Left of two doors on a machine's control cabinet, 150 a year. It shuts last, over the edge of the right one. Millimetres: x from the hinge axis toward the right door, y backward from that axis, z from the body's underside. The body's front is at y 27.

- Opens at least 110°, and reaches no more than 650 in front of the body.
- IP54 against oil mist and dust. A 12 wide bulb gasket is centred on x 25, z 28 and z 1272, and seals against a face at y −7.
- Along the right door a foam strip, x 496 to 504, has its face at y 11.7 and wants 1.3 of squeeze.
- The right door's skin begins at x 505.
- A cover strip, x 469 to 519 and z 20 to 1280, is spot welded outside on this door. Its foam fills the slot between the two skins and seals against the right one.
- Hinge knuckles: seat at x −6.
- Two latches, 22 diameter with 20 flats: x 434, z 65 and 1235; they must not turn.
- M6 earth stud: x 90, z 170.

Two seals set the depths of this door: the gasket wants a flat face at y −7, the foam an edge at y 13. A pan folded from 2 mm DC01 gives both. Its skin presses the gasket, and the tip of its 22 mm deep meeting flange presses the foam. The sheet is laser cut, and coated once the hinge knuckles and the cover strip are welded on.

The skin ends at x 503, so the pan itself swings out 27 + 503 = 530 mm, and the cover strip 27 + 519 = 546 mm, inside the 650 mm allowed.

The top and bottom flanges pass outside the gasket with 6 mm to spare. The meeting flange can't run the full height, because the gasket crosses its line at z 22 to 34. It stops at z 45 and 1255, and beyond that only the skin runs on over the gasket. Between the gasket and the ends of the flange, at z 34 to 45 and 1255 to 1266, the 2 mm slot between the skins leads straight into the cabinet. The pan alone is therefore not IP54: the cover strip and its foam must close that slot.

The hinge flange has its inner face 6 mm from the axis, where the knuckles sit. The latch holes are 22.3 mm with flats 20.3 mm apart, so the housings can't turn.

The part in build123d (millimetres):

```python
"""Left door. It shuts last and opens first, so that the door switch behind it watches both doors."""

import math
from build123d import *

SHEET = 2
STUD_D = 6
DOOR_Z, DOOR_REACH, DOOR_EDGE, DOOR_FACE, DOOR_TIP = (14, 1286), 502, 8, -9, 13
MEETING_Z = (45, 1255)
DOOR_EARTH = (90, 170)
LATCH_X = 434
LATCH_Z = (65, 1235)
LATCH_D = 22
LATCH_FLATS = 20
CUT, MIDDLE = Mode.SUBTRACT, [(0, 0)]


def across(along, at):
    return {"x": Plane.YZ.offset(at), "y": Plane.XZ.offset(-at), "z": Plane.XY.offset(at)}[along]


def pull(sketch, span, along, mode, at=MIDDLE):
    """Extrudes the sketch over the span, and patterns it at the given places."""
    plane = across(along, 0)
    feature = extrude(sketch.sketch, amount=span[1] - span[0], dir=[float(along == a) for a in "xyz"], mode=Mode.PRIVATE)
    with Locations(*[plane.from_local_coords(tuple(p)) for p in at]):
        add(feature, mode=mode)


def pad(w, h, span, at=MIDDLE, r=0, along="z", mode=Mode.ADD):
    """Extruded rectangles, with corners of radius r."""
    with BuildSketch(across(along, span[0])) as sketch:
        if 2 * r >= min(w, h):
            SlotOverall(max(w, h), min(w, h), rotation=90 * (h > w))
        elif r:
            RectangleRounded(w, h, r)
        else:
            Rectangle(w, h)
    pull(sketch, span, along, mode, at)


def block(x, y, z, mode=Mode.ADD):
    pad(abs(x[1] - x[0]), abs(y[1] - y[0]), z, [(sum(x) / 2, sum(y) / 2)], mode=mode)


def boss(d, span, at=MIDDLE, along="z", mode=Mode.ADD):
    with BuildSketch(across(along, span[0])) as sketch:
        Circle(d / 2)
    pull(sketch, span, along, mode, at)


def holes(d, span, at=MIDDLE, along="z"):
    boss(d, span, at, along, CUT)


def prism(points, span, along="z", mode=Mode.ADD, radii=()):
    """An extruded outline; radii round its corners, one for each point."""
    with BuildSketch(across(along, span[0])) as sketch:
        with BuildLine():
            Polyline(*points, close=True)
        make_face()
        for r in set(radii) - {0}:
            corners = [p for p, radius in zip(points, radii) if radius == r]
            fillet([v for v in sketch.vertices() if any(math.dist((v.X, v.Y), p) < 1e-4 for p in corners)], r)
    pull(sketch, span, along, mode)


def folded(points, t, span, along, side=1, r=None):
    """Bent sheet: one face follows the points, and the metal lies to their left (side -1: right). Inside radius r, or t."""
    r, face = r or t, [Vector(*p) for p in points]
    ways = [(b - a).normalized() for a, b in zip(face, face[1:])]
    normals = [Vector(-w.Y, w.X) * side for w in ways]
    mitres = [normals[0], *((a + b) / (1 + a.dot(b)) for a, b in zip(normals, normals[1:])), normals[-1]]
    other = [p + m * t for p, m in zip(face, mitres)]
    outside = [a.cross(b).Z * side > 0 for a, b in zip(ways, ways[1:])]
    radii = [0, *(r + t * o for o in outside), 0, 0, *(r + t * (not o) for o in outside[::-1]), 0]
    prism([(p.X, p.Y) for p in face + other[::-1]], span, along, radii=radii)


def door_pan(side, meeting_edge):
    bend, skin, (low, high) = 2 * SHEET, (DOOR_FACE, DOOR_FACE + SHEET), DOOR_Z
    far, near = -side * (DOOR_REACH - bend), side * (DOOR_EDGE - bend)
    folded([(DOOR_TIP, high), (DOOR_FACE, high), (DOOR_FACE, low), (DOOR_TIP, low)], SHEET, (far, near), "x")
    folded([(far, DOOR_FACE), (side * DOOR_EDGE, DOOR_FACE), (side * DOOR_EDGE, DOOR_TIP)], SHEET, (low + bend, high - bend), "z", side)
    folded([(0, DOOR_FACE), (-side * DOOR_REACH, DOOR_FACE), *meeting_edge], SHEET, MEETING_Z, "z", -side)
    for z in ((low + bend + SHEET, MEETING_Z[0] - SHEET), (MEETING_Z[1] + SHEET, high - bend - SHEET)):
        block((far, -side * (DOOR_REACH + 1)), skin, z)  # the skin runs on over the gasket
    holes(STUD_D, skin, [(-side * DOOR_EARTH[0], DOOR_EARTH[1])], "y")


def latch_profile(play, span, at=MIDDLE, along="z", mode=Mode.ADD):
    with BuildSketch(across(along, span[0])) as sketch:
        Circle((LATCH_D + play) / 2)
        Rectangle(LATCH_FLATS + play, 2 * LATCH_D, mode=Mode.INTERSECT)
    pull(sketch, span, along, mode, at)


with BuildPart() as door:
    door_pan(-1, [(DOOR_REACH, DOOR_TIP)])
    latch_profile(0.3, (DOOR_FACE, DOOR_FACE + SHEET), [(LATCH_X, z) for z in LATCH_Z], "y", CUT)

result = door.part
```
